This part carries a camera drone's body on four rubber dampers. With x across, y aft and everything in one level plane, the dampers are 8 mm in diameter with M3 threads at x ±50.9, y 4.1 and 105.9; the electronics deck stands on top and the battery tray hangs below, both on screw points for 2.2 mm screws at x ±31.5, y 18 and 98. A battery 50 mm wide slides in from the rear through the part's level as far as y 10, antenna leads must pass down near (±36, 55) and (−36, 79), and a hard landing presses about 40 N on each front damper; 250 are needed a year.

Everything that this part joins lies in one plane, so a flat sheet does the job: 2 mm aluminium 6061-T6, laser-cut, deburred and anodised, with no bends and no tool.

The battery passes through that plane, so the plate is a U, open to the rear. The gap is 54.2 mm wide, 2.1 mm clear of the battery on each side, and a bar 8 mm wide ties the two wings together in front. Each wing is 16.9 mm wide and has an ear at each end for a damper.

The root of a front ear is about 20 mm across, with the damper 14 mm outside it. If the front bar takes nothing, 40 × 14 / 13 mm³ gives 43 MPa, far below yield.

The damper holes are 3.4 mm and the deck's 2.4. Three slots of 16 × 9 in each wing give room for leads and their grommets, and leave at least 3 mm of metal round them.

CAD program (FreeCAD, mm):

```python
"""Base plate."""

import math

import FreeCAD as App
import Part
from FreeCAD import Vector

SIDES = (1, -1)
CROSS_Y = 55
ARM_ANGLES = (-45, -135, 45, 135)  # front left, front right, rear left, rear right
POST_REACH = 72
PLATE = 2
PLATE_HALF = 44
BODY_FRONT = -2
BODY_BACK = 112
BAY_HALF = 25.5
BAY_WALL = 1.6
DECK_FRONT = 6
COLUMNS = [(x, y) for x in (-31.5, 31.5) for y in (18, 98)]
WING_SLOT, WING_SLOT_X, WING_SLOT_Y = (16, 9), 36, (36, 55, 79)  # in the base plate; the antennas' leads pass them
TAPPING_CLEAR = 2.4
M3_LOOSE = 3.4


def rounded(corners):
    """A flat outline through (x, y, radius) corners."""
    points = [Vector(x, y, 0) for x, y, _ in corners]
    arcs = []
    for i, (x, y, radius) in enumerate(corners):
        corner = points[i]
        to_last = (points[i - 1] - corner).normalize()
        to_next = (points[(i + 1) % len(points)] - corner).normalize()
        half_angle = to_last.getAngle(to_next) / 2
        trim = radius / math.tan(half_angle)
        middle = (to_last + to_next).normalize() * (radius / math.sin(half_angle) - radius)
        arcs.append((corner + to_last * trim, corner + middle, corner + to_next * trim))
    edges = []
    for i, arc in enumerate(arcs):
        edges.append(Part.LineSegment(arcs[i - 1][2], arc[0]).toShape())
        edges.append(Part.Arc(*arc).toShape())
    return Part.Face(Part.Wire(edges))


def slot(x, y):
    """A wing slot's outline, its length along y."""
    length, width = WING_SLOT
    r = width / 2
    h = length / 2 - r
    a, b = Vector(x + r, y - h, 0), Vector(x + r, y + h, 0)
    c, d = Vector(x - r, y + h, 0), Vector(x - r, y - h, 0)
    return Part.Face(Part.Wire([
        Part.LineSegment(a, b).toShape(),
        Part.Arc(b, Vector(x, y + h + r, 0), c).toShape(),
        Part.LineSegment(c, d).toShape(),
        Part.Arc(d, Vector(x, y - h - r, 0), a).toShape(),
    ]))


DAMPER_SPOTS = [(POST_REACH * math.cos(math.radians(angle)), CROSS_Y + POST_REACH * math.sin(math.radians(angle)))
                for angle in ARM_ANGLES]


def base_plate_outline():
    """Two wings and a bar ahead of the battery, with an ear on each damper."""
    (ear_x, front), back, inside = DAMPER_SPOTS[0], DAMPER_SPOTS[2][1], BAY_HALF + BAY_WALL
    half = [(ear_x + 5, BODY_FRONT, 5), (ear_x + 5, front + 5, 4), (PLATE_HALF, front + 12, 5), (PLATE_HALF, back - 12, 5), (ear_x + 5, back - 5, 4),
            (ear_x + 5, BODY_BACK, 5), (inside, BODY_BACK, 2), (inside, DECK_FRONT, 1)]
    return rounded(half + [(-x, y, r) for x, y, r in half[::-1]])


plate = base_plate_outline().extrude(Vector(0, 0, PLATE))
holes = [Part.makeCylinder(M3_LOOSE / 2, PLATE, Vector(x, y, 0)) for x, y in DAMPER_SPOTS]
holes += [Part.makeCylinder(TAPPING_CLEAR / 2, PLATE, Vector(x, y, 0)) for x, y in COLUMNS]
holes += [slot(side * WING_SLOT_X, y).extrude(Vector(0, 0, PLATE)) for side in SIDES for y in WING_SLOT_Y]

result = plate.cut(holes)
Part.show(result)
```
